- Purpose: keeps a specimen box in place on the cargo floor of a drone, while letting staff slide it in from one side by feel.
- Datum: the box's centre on the floor, in mm; x away from the door, y along the aircraft.
- Box: 150 in x, 196 in y, upright corners of radius 8, 2.2 kg when full.
- The box enters from -x. The floor ends at x -84.
- A strap 20 wide and 1.2 thick runs in a loop over the box in the x direction and under the floor: down the far face through a floor slot from x 75 to 78, and down the near face through one from x -78 to -75.
- Room on the plywood floor: to x 98, and to y ±130.
- Load: 65 N sideways, which is 3 g on the box. The strap holds it down.
- Dry bay, wiped clean.
- 40 a year.

Only the foot of the box has to be located, since the strap holds it down. A flat rim is enough, and laser-cut plywood glues well to a plywood floor.

The rim is 5 mm thick and 10 mm wide along both sides and the back. It leaves 0.8 mm at each end of the box, enough to slide and too little to rattle far, and 0.3 mm at the back. The inner corners have the box's own radius of 8 mm.

Over the last 24 mm before the door the sides flare by 5 mm each, so the box finds its way in without careful aiming. The flare leaves 5 mm of wood at the tips.

A notch 26 mm wide and 3 mm deep in the back lets the strap pass between box and rim. The 65 N presses on a long glued face, so the cradle needs no screws. Toward the door, where the rim is open, the strap's near run holds the box instead.

The part in CadQuery (millimetres):

```python
"""Cargo cradle. A rim round three sides of the box, which slides in on the floor through its flared mouth."""

import cadquery as cq

BOX_W = 150
BOX_L = 196
CARGO_FLOOR_EDGE, CRADLE_T, CRADLE_PLAY, CRADLE_MOUTH = 84, 5, 0.8, (24, 5)  # the mouth: length, flare
STRAP_W = 20

mouth, back, half, (lead_in, flare) = -CARGO_FLOOR_EDGE, BOX_W / 2 + 0.3, BOX_L / 2 + CRADLE_PLAY, CRADLE_MOUTH
arm = [(back, half), (mouth + lead_in, half), (mouth, half + flare), (mouth, half + 10), (back + 10, half + 10)]
cradle = (
    cq.Workplane("XY")
    .polyline(arm + [(x, -y) for x, y in arm[::-1]])
    .close()
    .extrude(CRADLE_T)
)
cradle = cradle.edges("|Z").edges(">>X[-2]").fillet(8)  # inner corners
cradle = cradle.edges("|Z").edges(">X").fillet(12)  # outer corners
cradle = cradle.edges("|Z").edges("<X").fillet(2)  # tips of the mouth

strap_notch = (
    cq.Workplane("XY")
    .center(back, 0)
    .rect(6, STRAP_W + 6)
    .extrude(CRADLE_T)
    .edges("|Z")
    .fillet(2)
)

result = cradle.cut(strap_notch)
```
